- Keep chips and dust from rising between a rail and the leg of a carriage that runs along it at up to 3 m/s.
- Datum: x from the rail's centre plane, y up from the carriage's underside.
- Rail face to seal against: a 45 degree flare from x 4.9, y 2.6 to x 7.5, y 0.
- Carrier: a glass-filled nylon strip, 39.2 mm long, with a flat underside at y 0.8 from x 8.7 to x 10.2.
- End caps: their grooves leave room out to x 9.6.
- Below: stay above y 0, so that nothing hangs under the carriage.
- At each end it meets a wiper, and the sealing line must reach it unbroken.
- Contact force: 2.5 N at most over the whole length, since the carriage must push easily.
- Grease and dust, -10 to +70 °C.
- Quantity: 120,000 a year, two per carriage.

Low contact force over a long line calls for a soft, slender lip. I use TPU of 80 Shore A, injection-moulded directly onto the nylon carrier. There is no room for screws or a clamping groove.

The section is constant over all 39.2 mm, so the sealing line runs from wiper to wiper. It is 0.65 mm thick at the root and lies between y 0.15 and 0.8, inside the carriage's underside. The bond under the carrier runs from x 8.7 to 9.5, which gives 0.8 × 39.2 = 31 mm².

From x 8.7 the lip reaches 1.9 mm freely toward the rail and thins to 0.3 mm at its tip. Its lower corner would lie 0.15 mm inside the flare, so the rail bends it aside by that much. I estimate 1.5 to 2.5 N of contact force; this has to be measured.

The gate is underneath, away from the lip, so no gate mark touches the rail.

CAD program (FreeCAD, mm):

```python
"""Side seal."""

import math
import FreeCAD as App
import Part
from FreeCAD import Vector

RAIL_W = 15
RAIL_GAP = 0.25  # between the rail and the caps and retainers
SIDE_PRESS = 0.15
BODY_L = 27
CAP_L = 9
PLATE_T = 1.8
WIPER_SEAT = 1.1
LOWER_BASE_Y = 0.8
SIDE_SEAL_X = 9.5
SIDE_SEAL_T = 0.65
SIDE_SEAL_TIP = 0.3
FACE_Z = CAP_L - PLATE_T
WIPER_Z = FACE_Z - WIPER_SEAT
SEAL_L = BODY_L + 2 * WIPER_Z  # from wiper to wiper


def side_seal_section(z):
    """A long lip, which lies lightly on the 45 degree flare of the rail's foot."""
    top, heel, bottom = LOWER_BASE_Y, LOWER_BASE_Y - SIDE_SEAL_TIP, LOWER_BASE_Y - SIDE_SEAL_T
    tip = RAIL_W / 2 - heel - SIDE_PRESS * math.sqrt(2)
    points = [(tip, top), (tip, heel), (RAIL_W / 2 + RAIL_GAP, bottom), (SIDE_SEAL_X, bottom), (SIDE_SEAL_X, top)]
    return Part.Face(Part.makePolygon([Vector(x, y, z) for x, y in points + points[:1]]))


seal = side_seal_section(-SEAL_L / 2).extrude(Vector(0, 0, SEAL_L))

result = seal
Part.show(result)
```
